- Four of these hold an action camera's plate above the deck of a quadcopter and keep rotor vibration, 440 Hz in hover, out of the picture.
- Lower plate: 2.5 mm thick, 5.5 mm hole.
- Upper plate: 2 mm thick, 5.5 mm hole, in an ear 9.4 mm across.
- Gap between the plates: 7 mm.
- Each damper is fitted by hand, without loose hardware, and must stay in at 5 g.
- Supported mass: 28 to 63 g on the four; 3 N in all at 5 g.
- Stiffness wanted: at most 10 N/mm upright for each.
- Temperature 0 to 40 °C; 40,000 a year.

Holding without hardware means buttoning in. Each end has a 5.5 mm neck, as long as its plate is thick, and a flange 8.2 mm across and 1.4 mm thick. A 2.8 mm bore right through gives the flange room to fold as it is pulled through the hole.

Between the plates stands a 9 mm barrel. Solid, it would be too stiff, so the bore widens inside to a hollow 4.2 mm across and 5.2 mm high, leaving a 2.4 mm wall. I estimate about 8 N/mm in silicone of 40 Shore A, to be tested. From 63 g down to 28 g that puts the mount at about 115 to 170 Hz, under the rotors' 440 Hz. Silicone keeps its softness over the whole temperature range.

The part is pressed in a split mould round a core pin with a bulb. The pin sets the hollow's size: 4.2 is 1.5 times 2.8, so the bore stretches by only half as the bulb comes out.

CAD program (build123d, mm):

```python
"""Barrel damper. z = 0 on the upper face of the lower plate, which is TOP_T thick; a flange buttons it into each plate."""

from build123d import *

TOP_T = 2.5
CAMERA_PLATE_T = 2
DAMPER_D, DAMPER_GAP, DAMPER_NECK, DAMPER_BORE = 9, 7, 5.5, 2.8
DAMPER_FLANGE_D, DAMPER_FLANGE_T = 8.2, 1.4
DAMPER_HOLLOW_D, DAMPER_HOLLOW_H = 1.5 * DAMPER_BORE, 5.2  # the bore stretches by half to leave the core's bulb


def barrel_hollow():
    with BuildPart() as hollow:
        with Locations((0, 0, DAMPER_GAP / 2)):
            Cylinder(DAMPER_HOLLOW_D / 2, DAMPER_HOLLOW_H)
        fillet(hollow.edges().filter_by(GeomType.CIRCLE), 0.8)
    return hollow.part


bore, neck, flange = DAMPER_BORE / 2, DAMPER_NECK / 2, DAMPER_FLANGE_D / 2
top = DAMPER_GAP + CAMERA_PLATE_T
with BuildPart() as damper:
    with BuildSketch(Plane.XZ) as half:
        Polygon((bore, -TOP_T - DAMPER_FLANGE_T), (flange, -TOP_T - DAMPER_FLANGE_T), (flange, -TOP_T), (neck, -TOP_T), (neck, 0), (DAMPER_D / 2, 0),
                (DAMPER_D / 2, DAMPER_GAP), (neck, DAMPER_GAP), (neck, top), (flange, top), (flange, top + DAMPER_FLANGE_T), (bore, top + DAMPER_FLANGE_T), align=None)
        fillet(half.vertices().group_by(Axis.X)[-1], 1.2)
        fillet([v for v in half.vertices() if abs(v.X - flange) < 0.01 and not -TOP_T - 0.1 < v.Y < top + 0.1], 0.4)
    revolve(axis=Axis.Z)
    add(barrel_hollow(), mode=Mode.SUBTRACT)

result = damper.part
```
